On the roof of a robot's elbow stands a steel post that carries the torch's hose bundle. It needs an insulating foot, in case a worn hose lets welding voltage, at most about 100 V, onto the post.

Work from the post's axis. The post has a round foot 28 mm across with an M6 thread in its underside. The roof has two M5 threads on the line x = 0, at y = −32 and y = 22. The flat of the roof ends at y = 36 and, at a rounded edge, between x = 22 and 25; a bracket stands at x = −31. The hoses pull with about 50 N, 128 mm above the post's foot, in any direction. Post and foot are fitted as one unit from above. Yearly quantity: 1,500.

The post must be screwed from below and the pad from above, with no metal path between. Phenolic laminate, milled from plate, gives the insulation and is stiff enough to clamp on.

The pad is 46 × 74 × 14 mm. It clears the bracket, and overhangs the flat of the roof by about 0.5 mm at one corner. The hoses tip it with 50 × 0.142 = 7.1 N m. Over the 23 mm to its long edge the two M5 screws share 310 N, which is little.

The M6 post screw sits in a 13 mm counterbore from underneath, and clamps 5.9 mm of laminate through a washer. Its head ends 0.5 mm above the roof. Bare, that gap holds off welding voltage only while it is clean and dry, which it does not stay beside a welding torch. So once the post is screwed on, the 8.1 mm deep counterbore is filled flush with neutral-cure silicone, and left to cure before the unit goes onto the roof. The silicone covers the head by 0.5 mm, which withstands several thousand volts. The M5 heads are sunk 1 mm below the top and lie outside the post's foot.

CAD program (OpenSCAD, mm):

```openscad
// Post pad, in the elbow's coordinates: the post's axis is at x = 143, y = -32, and the roof at z = 201.

$fn = 96;
eps = 0.01;

// ISO 7089: outside, thickness
WASHER_M5 = [10, 1];
WASHER_M6 = [12, 1.6];

ELBOW_TOP = 201;
POST_PAD = [[120, -74], [166, 0]];  // opposite corners
POST_PAD_R = 4;
POST_PAD_T = 14;
POST_AT = [143, -32, ELBOW_TOP + POST_PAD_T];

// M5 screws, heads up
POST_PAD_SCREWS = [[143, -64], [143, -10]];
POST_PAD_SCREW_HOLE = 5.5;
POST_PAD_SCREW_GRIP = 8;

// M6 screw, head down
// Once the post is screwed on, this screw's counterbore is filled flush with neutral-cure silicone, which insulates the head from the roof
POST_SCREW_HOLE = 6.6;
POST_SCREW_GRIP = 7.5;

module box(corners, radius) {
    translate(corners[0])
        offset(r = radius) offset(delta = -radius)
            square(corners[1] - corners[0]);
}

// A screw's through hole, under a counterbore that reaches sink above the washer's seat.
// The origin is where the screw leaves the clamped part, and the head is towards +z.
module clearance(hole, washer, grip, sink) {
    seat = grip - washer[1];
    translate([0, 0, -eps])
        cylinder(d = hole, h = seat + 2 * eps);
    translate([0, 0, seat])
        cylinder(d = washer[0] + 1, h = sink);
}

difference() {
    translate([0, 0, ELBOW_TOP])
        linear_extrude(POST_PAD_T)
            box(POST_PAD, POST_PAD_R);

    for (p = POST_PAD_SCREWS)
        translate([p[0], p[1], ELBOW_TOP])
            clearance(POST_PAD_SCREW_HOLE, WASHER_M5, POST_PAD_SCREW_GRIP, sink = POST_PAD_T);

    translate(POST_AT)
        rotate([180, 0, 0])
            clearance(POST_SCREW_HOLE, WASHER_M6, POST_SCREW_GRIP, sink = POST_PAD_T);
}
```
